The deck of a seabed drilling rig is a shallow welded girder that runs round an octagon. It needs its lower flange. The outline follows the cage below: 2,200 mm across the four long sides, 2,546 mm across the four short ones, with corners of 120 mm radius. From that edge inward, 32 threaded bosses of 40 mm are welded underneath at 28 mm, and upright 10 mm webs stand on top with their outer faces at 50 mm. When the rig is hauled up, each boss pulls down with 5.6 kN. The middle must stay open by at least 1.7 m for the drilling gear. Five a year, in seawater.

A flat ring, laser-cut in one piece from 12 mm S355, avoids eight corner joints that would have to be welded and straightened.

Each boss hangs 22 mm outside the web, so its 5.6 kN bends the plate with 123 N m. Spread over about 84 mm of edge, that is 61 MPa in 12 mm.

The ring is 165 mm wide along every side. The webs stand over its outer part and 105 mm remain inside them, so the girder has a flange of 1,980 mm² and the opening is still 1,870 mm across. There are no holes: the bolts end inside the bosses, and the plate stays whole where they pull.

CAD program (FreeCAD, mm):

```python
"""Deck flange."""

import math
import FreeCAD as App
import Part
from FreeCAD import Vector

ROOT2 = math.sqrt(2)


def polar(radius, angle):
    return radius * math.cos(math.radians(angle)), radius * math.sin(math.radians(angle))


def turned_by(points, angle):
    c, s = polar(1, angle)
    return [(x * c - y * s, x * s + y * c) for x, y in points]


def all_round(points, start=0):
    return [p for k in range(4) for p in turned_by(points, start + 90 * k)]


HALF, DIAGONAL, RIM_R = 1100, 1273, 120
RING_T = 12
RING_HALF = 935


def octagon(half, diagonal, radius):
    a, b = half - radius, (diagonal - radius) * ROOT2 - half + radius
    centres = [Vector(x, y, 0) for x, y in all_round([(a, -b), (a, b)])]
    edges = []
    for k, (start, end) in enumerate(zip(centres, centres[1:] + centres[:1])):
        first, middle, last = [Vector(*polar(radius, 45 * k + turn), 0) for turn in (0, 22.5, 45)]
        edges.append(Part.LineSegment(start + first, end + first).toShape())
        edges.append(Part.Arc(end + first, end + middle, end + last).toShape())
    return Part.Face(Part.Wire(edges))


diagonal = DIAGONAL - HALF + RING_HALF

ring = octagon(HALF, DIAGONAL, RIM_R).extrude(Vector(0, 0, RING_T))
ring = ring.cut(octagon(RING_HALF, diagonal, RIM_R).extrude(Vector(0, 0, RING_T)))

result = ring
Part.show(result)
```
